This arbor takes the full pull of an eight-day clock's mainspring. Measure along it from the rear plate's inner face.

- Both plates are brass, 2 mm thick, with 2.0 mm reamed holes. The front plate's inner face is at 22 mm. Allow 0.2 mm of end play.
- The spring barrel has 78 teeth, module 0.5, profile shift −0.4, from 4.2 to 6.7 mm. Its axis is 22 mm away. In front of the teeth its drum is 37 mm across. The arbor must turn 7.8 times for each turn of the barrel.
- A brass wheel of 60 teeth, module 0.5, with a 3.0 mm bore, is to sit fast on the arbor from 2.0 to 3.5 mm.
- Another wheel, 30.6 mm across, turns 18 mm away, from 12.5 to 13.5 mm.

The barrel delivers up to 0.5 N m, day and night for years, with oil only at service. Build rate: 10,000 a year.

A ratio of 7.8 from 78 teeth asks for a pinion of 10, cut in one piece with the arbor. Its shift of +0.4 balances the barrel's −0.4 at the 22 mm spacing and thickens the roots of so small a pinion.

The leaves run from 3.5 to 7.5 mm, past both sides of the barrel's teeth. Their 6.4 mm tip circle clears the drum by 0.3 mm.

The wheel is pressed on a 3.03 mm seat, behind a short lead-in cone, up to the leaves' ends. In front the body is 3 mm, which leaves 1.2 mm beside the neighbouring wheel.

The tooth force is 0.5/0.0195 = 26 N. With the wheel's reaction, the rear pivot takes up to 24 N. At 1.95 mm in 2 mm of plate that is about 6 MPa; 1 mm pivots would double it. Shoulders 21.8 mm apart give the end play.

C45 steel is turned, hobbed and hardened; then pivots and seat are ground, because they run or grip in brass for years.

CAD program (CadQuery, mm):

```python
"""Intermediate arbor. z runs forward, and the rear plate's inner face lies at z = -16.5 (BACK_W)."""

import cadquery as cq
from math import acos, cos, degrees, pi, radians, sin, tan

PLATE_T = 2
FRONT_W = 5.5
BACK_W = -16.5
FACE_W, REAR_W = FRONT_W + PLATE_T, BACK_W - PLATE_T
FORE, AFT = FRONT_W - 0.1, BACK_W + 0.1  # arbor shoulders: 0.2 of end play
RUN = 0.05
PRESS = 0.03
EDGE = 0.1
LEAD_IN = 0.4
BACKLASH = 0.04
INTERMEDIATE_T = 1.5
INTERMEDIATE_BORE = 3
INTERMEDIATE_PINION_L = 4
LARGE_PINION = (0.5, 10, 0.4)


def polar(radius, angle):
    return radius * cos(radians(angle)), radius * sin(radians(angle))


def tip_d(gear):
    return round(gear[0] * (gear[1] + 2 + 2 * gear[2]), 2)


INTERMEDIATE_W = -14.5
INTERMEDIATE_PINION_W = INTERMEDIATE_W + INTERMEDIATE_T
CONE = None


def turned(start, *steps):
    """A stepped round along z with broken edges; each step is a diameter, or a CONE that leads onto a seat, and the z at which it ends."""
    points, z = [(0, start)], start
    sizes = [0, *(d for d, _ in steps), 0]
    for before, (d, end), after in zip(sizes, steps, sizes[2:]):
        if d is not CONE:
            points += [(d / 2 - EDGE, z), (d / 2, z + EDGE)] if before is not CONE and d - before > 0.6 else [(d / 2, z)]
            points += [(d / 2, end - EDGE), (d / 2 - EDGE, end)] if after is not CONE and d - after > 0.6 else [(d / 2, end)]
        z = end
    points.append((0, z))
    return cq.Workplane("XZ").polyline(points).close().revolve(360, (0, 0, 0), (0, 1, 0))


def teeth(sketch, gear):
    """Draws the outline of an involute gear of 20 degrees, with one tooth on +x."""
    module, count, shift = gear
    pitch, slope = module * count / 2, radians(20)
    root, tip = pitch - module * (1.25 - shift), tip_d(gear) / 2

    def flank(radius, side, middle):
        roll = acos(min(pitch * cos(slope) / radius, 1))
        half = (module * (pi / 2 + 2 * shift * tan(slope)) - BACKLASH) / (2 * pitch) + tan(slope) - slope - tan(roll) + roll
        return polar(radius, middle + side * degrees(half))

    for k in range(count):
        rise, fall = ([flank(r, side, k * 360 / count) for r in (root, (root + tip) / 2, tip)] for side in (-1, 1))
        sketch = sketch.moveTo(*rise[0]) if k == 0 else sketch.lineTo(*rise[0])
        sketch = sketch.threePointArc(rise[1], rise[2]).lineTo(*fall[2]).threePointArc(fall[1], fall[0])
    return sketch.close()


def intermediate_arbor_blank():
    return turned(REAR_W, (2 - RUN, AFT), (2.8, INTERMEDIATE_W - LEAD_IN), (CONE, INTERMEDIATE_W), (INTERMEDIATE_BORE + PRESS, INTERMEDIATE_PINION_W),
                  (tip_d(LARGE_PINION), INTERMEDIATE_PINION_W + INTERMEDIATE_PINION_L), (3, FORE), (2 - RUN, FACE_W))


blank = intermediate_arbor_blank()
gear = LARGE_PINION
start = INTERMEDIATE_PINION_W
end = INTERMEDIATE_PINION_W + INTERMEDIATE_PINION_L

gaps = teeth(cq.Workplane("XY", origin=(0, 0, start)).circle(tip_d(gear)), gear).extrude(end - start)

result = blank.cut(gaps)
```
